How far a prosthetic knee settles into its standing lock is set by one adjustable stop. This part carries the stop's rubber and is moved by the fitter. Heights are measured upward from the rubber's back face, in mm.

- Bumper: hard polyurethane, 12 across and 4 thick, with a bead of 12.8 across and 1.3 high at its back. A hole of 2 through its middle lets air out from behind it and takes a hook to prise it out. It must be replaceable without glue.
- Head of the knee: a pocket 15.5 across with its roof at 4.5, then 2 of plain 6.2 bore, then an M6 × 1 thread up to 25, open at the top.
- Above this part, an 8 long M6 screw jams it.
- Rear link: the bumper rests on it when the knee is straight. Its walls then stand 15 apart, on both sides of the bumper and its seat, and reach up to 3.7 beside the middle of the bumper.
- Travel: 0.7 up and 2 down from the middle setting.
- Load: 940 N upward at each step.
- Rain and sweat. 800 a year.

The bumper needs a wide seat and the head offers an M6 thread, so the part is a screw with a cup for a foot. It is drawn in 303 stainless, which cuts freely, but the sulphur in it lets sweat pit it. Before it is made, the steel must change to 316, which cuts more slowly but stands sweat better, and yields only at about 205 MPa.

The cup is 14.4 mm across, which leaves 0.55 mm to the pocket's wall and, on each side, 0.3 mm to the wall of the rear link. It is 2 mm deep, with a groove for the bead behind a 12 mm lip. The bumper snaps in and half its thickness stands out to be squeezed. The floor is 2.5 mm thick and ends 2 mm short of the pocket's roof, more than the 0.7 mm of upward travel.

The shank is 14 mm long and threaded over its upper 12 mm. A step puts 940 / 20 = 47 MPa on the thread's section. A 3 mm hexagon socket in the top end is reached through the open thread once the jam screw is out.

The model, in OpenSCAD:

```openscad
// Lock screw. Origin on the floor of the cup that holds the extension bumper.

$fn = 96;

LEAD_IN = 0.6;
BREAK = 0.3;
CHIP_ROOM = 0.8;  // under a broached socket
DRILL_POINT = 0.5 / tan(59);  // height of a drill's point for each mm of its diameter
LOCK_D = 6;
LOCK_FOOT = 2.5;
LOCK_SHANK = 14;
LOCK_KEY = 3;
CUP_D = 14.4;  // the screw's foot is a cup, whose lip holds the bumper by its bead
CUP_DEPTH = 2;
BUMPER_D = 12;
BEAD_D = 12.8;
BEAD = 1.3;
eps = 0.01;

// A drilled hole that runs down from the origin and ends in the drill's point.
module drilled(d, depth) {
    rotate_extrude()
        polygon([[0, eps], [d / 2, eps], [d / 2, -depth], [0, -depth - d * DRILL_POINT]]);
}

// The lead-in chamfer of a hole that runs down from the origin.
module mouth(d, size) {
    translate([0, 0, -2 * size])
        cylinder(h = 2 * size + eps, r1 = d / 2 - size, r2 = d / 2 + size + eps);
}

// A broached hexagon socket that runs down from the origin, with a drilled pilot.
module key_socket(key, depth, chip_room) {
    translate([0, 0, -depth])
        cylinder(h = depth + eps, r = key / 2 / cos(30), $fn = 6);
    drilled(key - 0.1, depth + chip_room);
    mouth(key, key / 8);
}

// A round shank that stands on the origin, with a chamfered end.
module shank(d, length, size) {
    cylinder(h = length - size, d = d);
    rotate_extrude()
        polygon([[0, 0], [d / 2, 0], [d / 2, length - size], [d / 2 - size, length], [0, length]]);
}

difference() {
    union() {
        translate([0, 0, -CUP_DEPTH])
            cylinder(h = CUP_DEPTH + LOCK_FOOT, d = CUP_D);
        shank(LOCK_D, LOCK_FOOT + LOCK_SHANK, LEAD_IN);
    }
    translate([0, 0, -CUP_DEPTH]) {
        translate([0, 0, -eps])
            cylinder(h = CUP_DEPTH - BEAD + 2 * eps, d = BUMPER_D);
        rotate([180, 0, 0])
            mouth(BUMPER_D, BREAK);
    }
    translate([0, 0, -BEAD])
        cylinder(h = BEAD, d = BEAD_D);
    translate([0, 0, LOCK_FOOT + LOCK_SHANK])
        key_socket(LOCK_KEY, LOCK_KEY, CHIP_ROOM);
}
```
